A warehouse robot rolls on flat rail strips 25 mm wide. Each of its wheels has an aluminium hub and needs a running surface that grips and doesn't come off.

Requirements, measured from the hub's outer face:
- The hub is 74 mm in diameter and 25 mm wide, with a rib of 98 mm diameter from 6 to 19 mm.
- The axle runs 55 mm above the rail.
- A fixed plate stands 27 mm in, and a fixed arch round the wheel comes as close as 64 mm from the axle's centre.
- Load: up to 1.4 kN standing, about 0.6 kN rolling at 2 m/s, and 0.8 kN while braking.
- Drive and braking torque: up to 15 N·m when the partner wheel loses grip.
- Dry, dusty hall; the wheel crosses gaps where rails meet.
- 800 a year.

At 800 a year a mould is worthwhile, so the tyre is TPU, injection-moulded straight onto the hub and bonded to it. A separate ring would have to stretch over the 98 mm rib and could creep round under torque.

An axle height of 55 mm makes the outside 110 mm, which leaves 6 mm of TPU over the rib and 9 mm of air to the arch. On both sides of the rib the material runs down to the 74 mm hub in flanks 6 mm wide. They hold the tyre sideways by form, so the bond doesn't carry side loads alone.

Torque is easy on the bond. At the rib, 15 N·m is 306 N on π x 98 x 13 = 4000 mm², or 0.08 MPa.

The tyre is as wide as the hub, 25 mm, and so stays 2 mm clear of the plate. Both outer edges are rounded to 2.5 mm, because a sharp edge would be the first to tear at rail gaps. A flat tread of 20 mm remains.

CAD program (FreeCAD, mm):

```python
"""Tyre."""

import FreeCAD as App
import Part
from FreeCAD import Vector

WHEEL_D, WHEEL_W, HUB_D, TYRE_WALL = 110, 25, 74, 6

RIB_D = WHEEL_D - 2 * TYRE_WALL

tyre = Part.makeCylinder(WHEEL_D / 2, WHEEL_W)
tyre = tyre.makeFillet(2.5, [e for e in tyre.Edges if isinstance(e.Curve, Part.Circle)])

bore = Part.makeCylinder(HUB_D / 2, WHEEL_W + 2, Vector(0, 0, -1))
groove = Part.makeCylinder(RIB_D / 2, WHEEL_W - 2 * TYRE_WALL, Vector(0, 0, TYRE_WALL))
tyre = tyre.cut(bore).cut(groove)

result = tyre
Part.show(result)
```
